- Crossbar between the left and right leg of a drone's landing gear; it stops the legs from spreading.
- Datum: the middle of the bar, with x along it.
- At each end a clamping socket of 18.3 mm bore receives it. The legs, 22 mm rounds that lean inward by 16.5° as they rise, run through the sockets' inner ends. Their axes cross the bar's at x = ±229.5, and at the bar's upper edge their near sides reach x = ±215.4.
- An M4 cross bolt passes each socket level, fore and aft, at x = ±202.5.
- A small radar hangs from one of the two bars at x = 100, in a strap made for an 18 mm round with a rubber liner.
- Hard landing: 235 N of pull, or as much push if a skid is knocked inward.
- Mud, stones, fertiliser.
- Two per aircraft, 600 a year.

Sockets and strap both ask for an 18 mm round, so the bar is plain 6061-T6 tube, sawn, cross-drilled and anodised.

It is 428 mm long. That leaves 1.4 mm before each leg, so the bolts set the legs' distance and not the saw cut. The 4.5 mm holes lie 11.5 mm from the ends.

Stress hardly matters: with the holes taken out, 64 mm² carry 235 N, under 4 MPa. In push the tube would buckle only near 10 kN. The 1.5 mm wall is judged at the bolt, where 235 N / (2 × 4 × 1.5) gives 20 MPa of bearing pressure.

The part in FreeCAD (millimetres):

```python
"""Brace. Drawn upright from one end: z runs along the bar, and the brief's x is z - 214. The bolts pass along y."""

import math
import FreeCAD as App
import Part
from FreeCAD import Vector

SKID_X = 292
SKID_D = 18
LEG_LEAN = 16.5
GEAR_WALL = 1.5
FOOT_D = 58
BRACE_Z = 240
SKID_Z = FOOT_D / 2
BRACE_PIN = 27
BRACE_X = SKID_X - (BRACE_Z - SKID_Z) * math.tan(math.radians(LEG_LEAN))
BRACE_L = 2 * round(BRACE_X - 15)
CLEAR = {3: 3.4, 4: 4.5, 5: 5.5, 6: 6.6}
SIDES = (-1, 1)


def rods(points, way, d, length):
    """Round bosses that start at the points and run along way."""
    return [Part.makeCylinder(d / 2, length, Vector(*p), Vector(*way)) for p in points]


def holes(shape, points, way, d, depth):
    return shape.cut(rods(points, way, d, depth))


def pipe(d, wall_, length):
    tube = Part.makeCylinder(d / 2, length)
    return tube.cut(Part.makeCylinder(d / 2 - wall_, length))


BRACE_HOLES = [BRACE_L / 2 + s * (BRACE_X - BRACE_PIN) for s in SIDES]

brace = pipe(SKID_D, GEAR_WALL, BRACE_L)
brace = holes(brace, [(0, -SKID_D, z) for z in BRACE_HOLES], (0, 1, 0), CLEAR[4], 2 * SKID_D)

result = brace
Part.show(result)
```
